- Fixed axle for a track roller that turns on two sealed 6204 bearings (20 x 47 x 14).
- Datum: the roller's middle. The bearings' centres are 25 mm out on each side, and the axle must locate their inner rings.
- It is held by two upright 6 mm plates, inner faces 40 mm out. Each has an open slot 12.5 mm wide, into which the axle drops sideways together with its roller.
- M12 flange nuts, 12 mm high, go outside the plates.
- The plates are welded, so their gap isn't exact; tightening may draw them in.
- Worst load: 1.5 kN on the roller, as the machine tips over a kerb.
- Mud and water. 1,200 a year.

The slots call for threaded ends rather than end bolts: the axle then drops in with its roller and needs only two nuts. It is turned from C45 bar, with the bearing seats ground.

A 25 mm collar, 36 mm long, sets the inner rings apart. The seats are 20.01 mm, a light press fit. They run on to shoulders 79.4 mm apart, so the axle enters an 80 mm gap with 0.3 mm a side and the nuts pull the plates up to it.

Beyond the shoulders, 12 mm studs extend 21.3 mm. They pass the plate and the nut and leave about 3 mm.

Each bearing carries 750 N at 18 mm from its plate's middle: 13.5 N m on a 20 mm round, or 17 MPa. At the stud's root the lever is only 3.3 mm, and the 10 mm thread core sees 25 MPa. The bearing's bore sets the diameter, not strength.

The part in build123d (millimetres):

```python
"""Roller axle."""

from build123d import *

BEARING_D = 20
BEARING_W = 14
BEARING_GRIP = 0.01  # M7 in the wheel, k5 on the axle
BEARING_IN = 6  # from a wheel's face to its bearing
LEAD_IN = 1
ROLLER_W = 76
AXLE_COLLAR = 25
AXLE_BOLT = 12
AXLE_PLAY = 0.3  # a side, for the frame as welded; the nuts draw the plates in
AXLE_STUD = 21.3
SIDE_W = 80  # between the plates' inner faces


def turned(profile):
    """The half section (r, z) of a turned piece, ready to revolve."""
    with BuildSketch(Plane.XZ) as section:
        Polygon(*profile, align=None)
    return section.sketch


def both_ends(half):
    return half + [(r, -z) for r, z in reversed(half)]


ROLLER_AXLE = (SIDE_W - 2 * AXLE_PLAY, ROLLER_W)  # length between its plates, and the width of its wheel


def axle_profile(length, width):
    """One half of an axle's outside, from the face that meets its plate to its collar."""
    end, seat, shoulder = length / 2, (BEARING_D + BEARING_GRIP) / 2, width / 2 - BEARING_IN - BEARING_W
    return [(seat - LEAD_IN / 2, end), (seat, end - LEAD_IN), (seat, shoulder), (AXLE_COLLAR / 2 - LEAD_IN / 2, shoulder), (AXLE_COLLAR / 2, shoulder - LEAD_IN / 2)]


def stud_profile():
    """A roller axle's threaded end, from its tip to its shoulder."""
    r, shoulder = AXLE_BOLT / 2, ROLLER_AXLE[0] / 2
    return [(r - LEAD_IN, shoulder + AXLE_STUD), (r, shoulder + AXLE_STUD - LEAD_IN), (r, shoulder)]


stud = stud_profile()
section = turned(both_ends([(0, stud[0][1]), *stud, *axle_profile(*ROLLER_AXLE)]))
with BuildPart() as axle:
    revolve(section, Axis.Z)

result = axle.part
```
